Each side of the swing head has a short shaft that carries the yoke, drives it and lets two air lines through to it. All positions run from the shaft's inner end.

- 0 to 3.5: sits in the pinion's 17 mm seat, with two 3 mm dowels at 5.4 radius, at 135 and 315 degrees.
- 5.8, 11.7 and 17.6: O-rings for a 17 mm shaft, fixed in the housing. Air arrives between them, at 8.75 and 14.65.
- 20 to 25: ball bearing, 17 bore, which the shaft must slip through at assembly.
- 27.5: the cheek's inner face. Its recess, 24 in diameter, ends at 29.3. Two 4 mm dowels stand there at 8.5 radius, at 140 and 310 degrees, and air leaves about 7 from the axis at 0 and 90 degrees.

One M5 screw through the middle clamps cheek, shaft and pinion. Torque reaches 8.9 N m, air 7 bar. 400 a year.

Seals rub on this shaft and dowels drive it, so I turn it from pre-hardened 42CrMo4, grind the running diameter and nickel plate it. It is ground to 16.97, which leaves room for the plating and for the swelling when dowels are pressed in; it still slips through the bearing.

Two air rings are turned as shallow coves of 3 mm radius, down to 15.8. Their soft edges slide through the O-rings without cutting them. From each ring a 2 mm hole leads inward to a 2 mm line along the shaft, 5.6 from the axis. That leaves 1.3 of steel under the ring that a line passes and nearly 2 to the screw's hole.

A hub of 23.96 fills the cheek's recess and gives room for both dowels and two face O-rings. The shoulder before it starts at 25.15, so the two shafts together have 0.3 of end float at assembly and the clamp screws never load the bearings. Retainer then fixes the shafts in the inner rings.

The model, in OpenSCAD:

```openscad
// Journal.

$fn = 96;
eps = 0.01;

LEAD = 0.3;  // lead-in at small seats
PRESS = 0.02;  // a hole is that much under the pin that is pressed into it, and half that much under a bearing
PORT_SEAT = [7, 0.75];  // for a 5 x 1 face O-ring
JOURNAL_D = 17;
BEARING_W = 5;
BEARING_Y = 25.5;
UNION_FIRST_Y = 11.3;  // three seals and two air rings on each journal
UNION_PITCH = 5.9;
UNION_SEAL_Y = [for (k = [0:2]) UNION_FIRST_Y + k * UNION_PITCH];
UNION_AIR_Y = [for (k = [0:1]) UNION_SEAL_Y[k] + UNION_PITCH / 2];
PINION_L = 18;
PINION_PILOT = 3.5;
SHAFT_DOWEL_R = 5.4;
SHAFT_SCREW_HOLE = 5.3;
HUB_DOWEL_D = 4;  // they drive the yoke, and stand as far apart as the air ports allow
HUB_DOWEL_R = 8.5;
HUB_DOWEL_ANGLES = [140, 310];
DOWEL_L = 8;  // the pinion's dowels stand 2.5 out, so the shaft is in its seat before they arrive; the cheek's go 2.5 in and stand 5.5 out
DOWEL_OUT = 2.5;
JOURNAL_Y = PINION_L / 2 - PINION_PILOT;
SHOULDER_D = 19.5;
SHOULDER_L = 0.3;
HUB_D = 24;
HUB_RECESS = 1.8;
END_FLOAT = 0.3;  // so that the shaft screws never load the bearings
AIR_RING_D = 15.8;  // shallow coves, which slip through the seals without cutting them
AIR_RING_R = 3;
JOURNAL_AIR_R = 5.6;
JOURNAL_AIR_D = 2;
HUB_PORT_R = 7;
CHEEK_Y = 33;
JOURNAL_L = CHEEK_Y + HUB_RECESS - JOURNAL_Y;

AIR_RING_Z = [for (y = UNION_AIR_Y) y - JOURNAL_Y];
SHOULDER_Z = BEARING_Y + BEARING_W - JOURNAL_Y + END_FLOAT / 2;
HUB_PORTS = [[HUB_PORT_R, 0], [0, HUB_PORT_R]];
HUB_PLAY = 0.04;  // it slips through its bearing when plated and with its dowels pressed in
JOURNAL_GROUND = JOURNAL_D - 0.03;

function polar(radius, angle) = [radius * cos(angle), radius * sin(angle)];
function tip(d, deep, point) = deep + d / 2 * tan(90 - point / 2);
function round_tenth(x) = round(x * 10) / 10;

// Holes run from their mouth at the origin along +z.
module drilled(d, deep, point = 140) {
    rotate_extrude()
        polygon([[0, -eps], [d / 2, -eps], [d / 2, deep], [0, tip(d, deep, point)]]);
}

module reamed(d, depth, point = 140) {
    drill_d = round_tenth(d - 0.2);
    deep = depth + 0.5;
    mouth = round_tenth(d + 2 * LEAD);  // diameter of a 90 degree lead-in
    rotate_extrude()
        polygon([
            [0, -eps], [mouth / 2, -eps], [mouth / 2, 0],
            [d / 2, (mouth - d) / 2], [d / 2, depth],
            [drill_d / 2, depth], [drill_d / 2, deep],
            [0, tip(drill_d, deep, point)]
        ]);
}

module recess(seat) {
    translate([0, 0, -eps])
        cylinder(d = seat[0], h = seat[1] + eps);
}

// Places a hole in the hub's face, pointing into the metal.
module from_hub(spot) {
    translate([spot[0], spot[1], JOURNAL_L])
        rotate([180, 0, 0])
            children();
}

module journal_holes() {
    outlet_deep = JOURNAL_D / 2 - JOURNAL_AIR_R + 0.2;

    // inner air line
    from_hub([JOURNAL_AIR_R, 0])
        drilled(JOURNAL_AIR_D, JOURNAL_L - AIR_RING_Z[0] + 0.6);
    // outer air line
    from_hub([0, JOURNAL_AIR_R])
        drilled(JOURNAL_AIR_D, JOURNAL_L - AIR_RING_Z[1] + 0.6);
    // inner ring outlet
    translate([JOURNAL_D / 2, 0, AIR_RING_Z[0]])
        rotate([0, -90, 0])
            drilled(JOURNAL_AIR_D, outlet_deep, point = 118);
    // outer ring outlet
    translate([0, JOURNAL_D / 2, AIR_RING_Z[1]])
        rotate([90, 0, 0])
            drilled(JOURNAL_AIR_D, outlet_deep, point = 118);
    // O-ring seats
    for (spot = HUB_PORTS)
        from_hub(spot)
            recess(PORT_SEAT);
    // cheek dowels
    for (a = HUB_DOWEL_ANGLES)
        from_hub(polar(HUB_DOWEL_R, a))
            reamed(HUB_DOWEL_D - PRESS, DOWEL_OUT, point = 180);
    // pinion dowels
    for (a = [135, 315])
        translate(polar(SHAFT_DOWEL_R, a))
            reamed(3 - PRESS, DOWEL_L - DOWEL_OUT + 0.2);
}

// Radius and z from the inner end to the hub's face.
module journal_profile() {
    shaft = JOURNAL_GROUND / 2;
    hub = (HUB_D - HUB_PLAY) / 2;
    difference() {
        polygon([
            [SHAFT_SCREW_HOLE / 2, 0],
            [shaft - 0.4, 0], [shaft, 0.9], [shaft, SHOULDER_Z],
            [SHOULDER_D / 2, SHOULDER_Z], [SHOULDER_D / 2, SHOULDER_Z + SHOULDER_L],
            [hub, SHOULDER_Z + SHOULDER_L], [hub, JOURNAL_L - LEAD], [hub - LEAD, JOURNAL_L],
            [SHAFT_SCREW_HOLE / 2, JOURNAL_L]
        ]);
        for (z = AIR_RING_Z)
            translate([AIR_RING_D / 2 + AIR_RING_R, z])
                circle(r = AIR_RING_R);
    }
}

difference() {
    rotate_extrude()
        journal_profile();
    journal_holes();
}
```
